- Takes the travel drive of a mower off the motor's shaft, below the deck.
- Datum: the shaft's shoulder, 22 mm across; sizes run down from it.
- Shaft: 17 mm, with a 5 mm parallel key from 15 to 60 mm.
- The blade carrier's end face lies at 41 mm. One M10 bolt at the shaft's end clamps blade, carrier and pulley against the shoulder.
- Belt: ZX section, 10 mm wide, centred at 8 mm. It drives a pulley of 52 mm pitch diameter, which must turn at about 2,300 rpm.
- A fixed cover passes round the shaft from 23.5 to 26 mm, with a 38 mm hole.
- Speed 3,000 rpm. Net belt pull 22 N, belt spring 78 N.
- Damp, some grass dust.
- Yearly need: 50,000.

The speeds give the pitch diameter: 52 x 2,300/3,000 = 40 mm. The pulley is also the spacer between shoulder and carrier, so the blade bolt's whole clamp runs through it. That rules out plastic, which would creep and let the blade work loose. I turn it from free-cutting steel bar, broach the keyway and zinc plate it.

The groove is 10 mm wide at the 44 mm rim, with 18 degree flanks and a 27 mm floor. Between that floor and the keyway 2.7 mm of steel remain, and 2.4 mm at the keyway's corners. A 3 mm wall stands on each side of the groove.

Below the groove the body drops to a 30 mm hub, which passes the cover's hole with 4 mm all round and runs on to the carrier at 41 mm. The keyway goes right through, as broaching needs, and holds 26 mm of the key.

The model, in CadQuery:

```python
"""Pulley. The shaft's axis is z, pointing up; the shaft's shoulder, from which the brief measures down, lies at z = 136."""

from math import radians, tan
import cadquery as cq

SHAFT_D = 17
KEY_W = 5
BELT_Z = 128
PULLEY_D = 40
BELT_W = 10
BELT_OUT = 2
FLANK = 18
GROOVE_IN = 6.5
PULLEY_Z = (95, 136)
PULLEY_HUB_D = 30


def groove(d):
    """The corners of a V-groove on a pulley of that pitch diameter."""
    top, floor = BELT_W / 2, BELT_W / 2 - (BELT_OUT + GROOVE_IN) * tan(radians(FLANK))
    return [(d / 2 + BELT_OUT, BELT_Z - top), (d / 2 - GROOVE_IN, BELT_Z - floor), (d / 2 - GROOVE_IN, BELT_Z + floor), (d / 2 + BELT_OUT, BELT_Z + top)]


KEYWAY_W, KEYWAY_TO = KEY_W + 0.05, SHAFT_D / 2 + 2.3


def keyed_bore(z0, z1):
    return (
        cq.Workplane("XY", origin=(0, 0, z0))
        .circle(SHAFT_D / 2)
        .extrude(z1 - z0)
        .union(
            cq.Workplane("XY", origin=(0, 0, z0))
            .center(KEYWAY_TO / 2, 0)
            .rect(KEYWAY_TO, KEYWAY_W)
            .extrude(z1 - z0)
        )
    )


(z0, z1), rim, hub = PULLEY_Z, PULLEY_D / 2 + BELT_OUT, PULLEY_HUB_D / 2
pulley = (
    cq.Workplane("XZ")
    .polyline([(0, z0), (hub, z0), (hub, 2 * BELT_Z - z1), (rim, 2 * BELT_Z - z1), *groove(PULLEY_D), (rim, z1), (0, z1)])
    .close()
    .revolve(360, (0, 0, 0), (0, 1, 0))
    .cut(keyed_bore(z0, z1))
)

result = pulley
```
